- One of six supports of an 85 g drone. It also keeps a motor holder from sliding outward off its frame arm.
- Datum: motor axis at floor level, x outward, z up.
- Holder: a socket of 2.3 x 3.1 mm (x by y), centred at x = 5.6, open below at z = 14.2, roof at 19.4. Ribs in its last 2 mm grip a post of 2.2 x 3 mm. Inward, its tail is hollow and open below from x = -9.5 to -4.8, and a slot 3.3 mm wide runs from x = -8.7 out through the tail's end.
- Frame: a web from x = -10 to -5, z = 22.4 to 24.0, with side stops 3.4 mm apart at its inner edge.
- Pushed in from below by thumb, without tools.
- Load: 4.3 N up anywhere on the sole.
- Indoor floors and gardens, 5 to 35 °C.
- 12,000 a year.

Support and lock can be one piece if it reaches both the holder and the frame, so the leg is a V. It is moulded in PA6, which takes the bending of a snap hook and knocks on the floor. At 3 mm wide it passes between the frame's stops and lies flat in a simple two-plate mould.

The short limb is a plain post, 2.2 mm thick, that ends at the socket's roof. The long limb leans inward by 27.5°, passes the slot and bears on the web's lower edge. Its square hook overlaps the web by 1.3 mm and stands 0.6 mm above it. A chamfer on top springs it past. Over about 25 mm of limb, 2.45 mm thick, that bends the nylon by roughly 0.8%.

The sole is 2.7 mm thick. With the landing load at its heel, 6.7 mm from the post's middle, and no help from the long limb, the post sees 4.3 x 6.7 / 2.42 mm³ = 12 MPa.

The part in FreeCAD (millimetres):

```python
"""Leg, drawn lying on its side: x outward from the motor axis, y up from the floor (the brief's z), z across its width."""

import math
import FreeCAD as App
import Part
from FreeCAD import Vector

DRAFT = 1
LEAD_IN = 0.3
FRAME_Z = 22.4
WEB_X = -10
LEG_W, FOOT_T = 3, 2.7
HEEL_X, TOE_X, TOE_R = -1.1, 6.7, 1.5
POST_T, POST_TOP = 2.2, 19.4  # the short limb is pressed home in its socket, between four ribs
LIMB_ANGLE = 27.5
HOOK_BACK, HOOK_X, HOOK_TOP = -13.1, -8.7, 27.1
HOOK_T, HOOK_R = 2.5, 0.3
HOOK_CHAMFER = (1.4, 0.7)  # it springs the hook past that web


def slope(angle):
    return math.tan(math.radians(angle))


def limb_edge(z):
    """The leg's long limb, on the side toward the motor, z from the floor: it bears on the lower edge of the frame's web."""
    return WEB_X + (FRAME_Z - z) * slope(LIMB_ANGLE)


post, neck, lip = TOE_X - POST_T, HOOK_BACK + HOOK_T, HOOK_TOP - HOOK_T
knee, throat = (HEEL_X - HOOK_BACK) / slope(LIMB_ANGLE), FRAME_Z + (WEB_X - neck) / slope(LIMB_ANGLE)

# corners of the side view, counterclockwise: x, y, fillet radius
corners = [
    (HEEL_X, 0, 0),
    (TOE_X, 0, TOE_R),
    (TOE_X, POST_TOP - LEAD_IN, 0),
    (TOE_X - LEAD_IN, POST_TOP, 0),
    (post + LEAD_IN, POST_TOP, 0),
    (post, POST_TOP - LEAD_IN, 0),
    (post, FOOT_T, HOOK_R),
    (limb_edge(FOOT_T), FOOT_T, HOOK_R),
    (neck, throat, 0),
    (neck, lip, 0),
    (HOOK_X, lip, 0),
    (HOOK_X, HOOK_TOP - HOOK_CHAMFER[1], 0),
    (HOOK_X - HOOK_CHAMFER[0], HOOK_TOP, 0),
    (HOOK_BACK, HOOK_TOP, HOOK_R),
    (HOOK_BACK, knee, 0),
]

inset = LEG_W / 2 * slope(DRAFT)
rise = Vector(0, 0, LEG_W / 2)
faces, arcs, seams = [], [], []

# each corner is a drafted edge, or a cone where it is filleted or reentrant
for i, (x, y, r) in enumerate(corners):
    following = corners[(i + 1) % len(corners)]
    p = Vector(x, y, 0)
    u = p - Vector(corners[i - 1][0], corners[i - 1][1], 0)
    v = Vector(following[0], following[1], 0) - p
    u.normalize()
    v.normalize()
    n1, n2 = Vector(-u.y, u.x, 0), Vector(-v.y, v.x, 0)  # into the leg
    mitre = (n1 + n2) * (1 / (1 + u.dot(v)))
    bend = math.degrees(math.atan2(u.cross(v).z, u.dot(v)))
    if bend > 0 and r == 0:
        seam = (p, p + mitre * inset + rise)
        seams.append((seam, seam))
        arcs.append([])
        continue
    turn = math.copysign(1, bend)
    centre = p + mitre * (turn * r)
    start = (centre - n1 * (turn * r), centre - n1 * (turn * r - inset) + rise)
    end = (centre - n2 * (turn * r), centre - n2 * (turn * r - inset) + rise)
    seams.append((start, end))
    axis = Vector(0, 0, turn)
    faces += Part.makeLine(*start).revolve(centre, axis, abs(bend)).Faces
    middle = centre + App.Rotation(axis, abs(bend) / 2).multVec(start[1] - centre)
    arcs.append([Part.Arc(start[1], middle, end[1]).toShape()])

# flat sides between the corners, and the rim in order around the leg
rim = []
for i, arc in enumerate(arcs):
    a, b = seams[i - 1][1], seams[i][0]
    faces.append(Part.Face(Part.makePolygon([a[0], b[0], b[1], a[1], a[0]])))
    rim += [Part.makeLine(a[1], b[1])] + arc

faces.append(Part.Face(Part.Wire(rim)))
faces += Part.Compound(faces).mirror(Vector(0, 0, 0), Vector(0, 0, 1)).Faces

result = Part.Solid(Part.Shell(faces))
Part.show(result)
```
